In a sampling tool, two of which are built a year, a motor's M4 lead screw of stainless steel must move a flap's pin, 2.96 mm thick, through this part, with up to 80 N. Measured from the motor's face on the screw's axis, the screw reaches 22 mm up and screw heads fill the first 5 mm; a head plate from 19 to 33 mm can be given any guide opening; and the pin stands at 39 mm, crosswise on the axis, and swings on a radius of 13.1 mm about a point 10 mm to the left and 47.5 mm up, while the part travels from 1.8 mm down to 7 mm up. Beside the pin there is room from 6 mm left to 9 mm right of the axis and 12 mm front to back, and dry soil may drift in.

The part is nut, guide and crank slot in one, so it has to slide, resist turning and run on a steel screw. Phosphor bronze does this without seizing, and I mill it from bar.

Its section is a flat bar, 13 × 7 mm with 2 mm corners. In a matching opening it can't turn with the screw. It is 34.7 mm long and starts 8 mm above the motor's face, so at the bottom of its travel it still clears the screw heads by 1.2 mm.

The M4 thread is 17 mm deep. The screw enters by 15.8 mm at the bottom of the travel and still by 7 mm at the top.

As the pin swings, it moves sideways from 1.9 mm left to 3.0 mm right of the axis. The slot lets it go from 2.4 mm left to 3.6 mm right, so it never strikes an end. Above the slot 2.2 mm of bronze remain.

CAD program (CadQuery, mm):

```python
"""Flap rod. The lead screw's nut; its slot swings the flap. The motor's face lies at z = 54."""

import math
import cadquery as cq

PITCH = {1.6: 0.35, 2: 0.4, 2.5: 0.45, 3: 0.5, 4: 0.7}
DRILL_POINT = 140
SPINDLE_D = 4
TAIL = (0, 93)
FLAP_PIN_D = 3
ROD_X, ROD_T, ROD_R, ROD_FOOT, ROD_TOP, ROD_SLOT, ROD_THREAD_L = (-5.5, 7.5), 7, 2, 62, 96.7, (-2.4, 3.6), 16


def point_of(d):
    return d / 2 / math.tan(math.radians(DRILL_POINT / 2))


def tap_depths(d, engaged):
    """How deep the thread and the drilled hole go for a screw that enters so far."""
    run = math.ceil(15 * PITCH[d] + 0.1) / 10
    return engaged + run, engaged + 2 * run


def tapped(d, engaged):
    core, (thread, depth) = d - PITCH[d], tap_depths(d, engaged)
    return (
        cq.Workplane("XZ")
        .polyline([(0, 0), (d / 2, 0), (d / 2, thread), (core / 2, thread), (core / 2, depth), (0, depth + point_of(core))])
        .close()
        .revolve(360, (0, 0, 0), (0, 1, 0))
    )


def rod_slot():
    return (
        cq.Workplane("XZ")
        .center(sum(ROD_SLOT) / 2, TAIL[1])
        .slot2D(ROD_SLOT[1] - ROD_SLOT[0] + FLAP_PIN_D, FLAP_PIN_D)
        .extrude(ROD_T, both=True)
    )


rod = (
    cq.Workplane("XY", origin=(sum(ROD_X) / 2, 0, ROD_FOOT))
    .rect(ROD_X[1] - ROD_X[0], ROD_T)
    .extrude(ROD_TOP - ROD_FOOT)
    .edges("|Z")
    .fillet(ROD_R)
    .cut(rod_slot())
    .cut(tapped(SPINDLE_D, ROD_THREAD_L).translate((0, 0, ROD_FOOT)))
)

result = rod
```
